The task is a propeller for a small indoor quadcopter toy, turning anticlockwise as seen from above. It goes on a plain steel shaft 1.0 mm in diameter that stands 5 mm out of the motor's end face. A fixed cover takes up the first 0.85 mm of that. The propeller turns inside a guard ring whose inside radius is at least 23 mm and whose lip is 3.55 mm above the motor's end face; an arm under it reaches up to that face. On 1.3 mN m, or 1.55 mN m at most, it should run at about 32,500 rpm and lift 26 g. It gets knocked in crashes and must be replaceable. Two go on each toy, which makes 200,000 a year.

PP is light and lets a blade bend when it strikes something. Hub and blades are one moulding.

Three blades reach 22.2 mm, which uses the ring and leaves at least 0.8 mm to it. They are 0.72 mm thick and, seen from above, widest, 5.8 mm, at two thirds of the radius. Their angle falls from about 30 degrees at the hub to 11 degrees at the tip, because the tip moves faster through the same air. Whether this gives 26 g at 1.3 mN m has to be measured.

The hub is 4.3 mm across and starts 0.4 mm above the fixed cover. Its blind bore is 0.95 mm, within 0.03 mm either way, so it always grips the shaft by 0.02 to 0.08 mm over about 3.3 mm. That needs no screw or adhesive, and a damaged propeller pulls off. The closed end sets how far the hub goes on. A small lead-in starts the shaft straight.

CAD program (CadQuery, mm):

```python
"""Propeller CCW, hub upward. The motor's end face is at z = 0.45; the cup is the fixed cover, whose top is at z = 1.3."""

import math
import cadquery as cq

GRIP = 0.05
CUP_TOP = 1.3
CUP_ROOF = 0.85
SHAFT_D = 1
SHAFT_L = 5
MOTOR_TOP = CUP_TOP - CUP_ROOF
HUB_D, HUB_Z = 4.3, (1.7, 7.1)
BLADES, BLADE_Z, BLADE_T = 3, 3, 0.72
BLADE = [(1.4, 2.2, 1.5), (5, 4.2, 1.9), (10, 5.6, 2.35), (15, 5.8, 1.75), (19, 5, 1.2), (22.2, 2.6, 0.5)]      # radius, width, rise


def flowing(rows, at):
    """The row at that place, on curves that pass through the given rows and never overshoot them."""
    steps = [b[0] - a[0] for a, b in zip(rows, rows[1:])]
    rates = [[(v - u) / h for u, v in zip(a, b)] for a, b, h in zip(rows, rows[1:], steps)]
    slopes = [rates[0], *([2 * p * q / (p + q) if p * q > 0 else 0 for p, q in zip(a, b)] for a, b in zip(rates, rates[1:])), rates[-1]]
    k = sum(row[0] < at for row in rows[1:-1])
    t, h = (at - rows[k][0]) / steps[k], steps[k]
    return [(1 + 2 * t) * (1 - t) ** 2 * a + t * (1 - t) ** 2 * h * p + t * t * (3 - 2 * t) * b + t * t * (t - 1) * h * q
            for a, b, p, q in zip(rows[k], rows[k + 1], slopes[k], slopes[k + 1])]


def evenly(rows, count):
    start, end = rows[0][0], rows[-1][0]
    return [flowing(rows, start + (end - start) * k / (count - 1)) for k in range(count)]


def blade_line(row, hand):
    """Trailing edge, middle and leading edge of a blade's section."""
    r, width, rise = row
    return [(r, -hand * width / 2, BLADE_Z - rise / 2), (r, 0, BLADE_Z + 0.05 * width), (r, hand * width / 2, BLADE_Z + rise / 2)]


hand = 1

sections = []
for row in evenly(BLADE, 9):
    half = BLADE_T / 2 * math.hypot(1, row[2] / row[1])
    top, under = ([cq.Vector(x, y, z + s * half * k) for (x, y, z), k in zip(blade_line(row, hand), (0.85, 1, 0.85))] for s in (1, -1))
    sections.append(cq.Wire.assembleEdges([
        cq.Edge.makeThreePointArc(*top),
        cq.Edge.makeLine(top[2], under[2]),
        cq.Edge.makeThreePointArc(*under[::-1]),
        cq.Edge.makeLine(under[0], top[0]),
    ]))
blade = cq.Workplane(obj=cq.Solid.makeLoft(sections))
bore, (z0, z1) = (SHAFT_D - GRIP) / 2, HUB_Z

prop = (
    cq.Workplane("XZ")
    .polyline([
        (HUB_D / 2 - 0.7, z1), (0, z1), (0, MOTOR_TOP + SHAFT_L), (bore, MOTOR_TOP + SHAFT_L), (bore, z0 + 0.3), (bore + 0.3, z0),
        (HUB_D / 2 - 0.03, z0), (HUB_D / 2, BLADE_Z), (HUB_D / 2 - 0.05, z1 - 0.65),
    ])
    .radiusArc((HUB_D / 2 - 0.7, z1), -0.7)
    .close()
    .revolve(360, (0, 0), (0, 1))
)
for k in range(BLADES):
    prop = prop.union(blade.rotate((0, 0, 0), (0, 0, 1), 360 / BLADES * k))

result = prop
```
